A sheet-metal cap closes the top of our column and has to come off for work on the chain wheels. It needs something to be screwed to, one piece on each side.

The cap is 300 mm wide outside and made of 1.5 mm sheet. It stands on a flat steel head plate, also 300 mm wide. On each side two M5 × 8 button-head screws pass through it, 220 mm apart and 12.5 mm above the head plate, one 100 mm behind the column's axis and one 120 mm in front of it. Below the front one, 142 mm from the centreline, an M5 hole for a screw from underneath runs right through the head plate. Wheel supports inside reach out to 90 mm from the centreline and their screw heads to 100 mm; the space from there to the cap is free.

The cap weighs about 5 kg and carries nothing. It is taken off perhaps once a year. Two per machine, 120 a year.

A 1.5 mm cap cannot hold a thread that is used again and again, so the thread goes into a bar behind it. I saw bright S235 bar, 25 × 8 mm, to 250 mm and weld it on edge to the head plate. The weld runs along the inner side only, in short beads that stay clear of the M5 hole in the plate; a bead outside would hold the cap off. Its outer face stands 148.5 mm from the centreline, flat against the inside of the cap, so the screws do not pull the sheet in.

Two M5 holes lie 220 mm apart at mid-height, which leaves 15 mm of bar beyond each. Of the 8 mm screw, 6.5 mm enters the 8 mm thickness, so no end sticks out inside.

The load would allow far less steel. The size is what drills, taps and welds easily.

CAD program (CadQuery, mm):

```python
"""Cap strip, drawn lying flat: z = 0 is the face against the cap, x = 0 is midway between the screws.

On the machine it stands on one long edge. CAP_SCREWS are measured forward from the column's axis.
"""

import cadquery as cq

CAP_SCREWS, CAP_STRIP = (-100, 120), (250, 25, 8)
CAP_STRIP_X = sum(CAP_SCREWS) / 2


def tapped_bar(length, width, height, spots, screw):
    return (
        cq.Workplane("XY")
        .box(length, width, height, centered=(True, True, False))
        .faces(">Z")
        .workplane(origin=(0, 0, height))
        .pushPoints(spots)
        .hole(screw)
    )


result = tapped_bar(*CAP_STRIP, [(x - CAP_STRIP_X, 0) for x in CAP_SCREWS], 5)
```
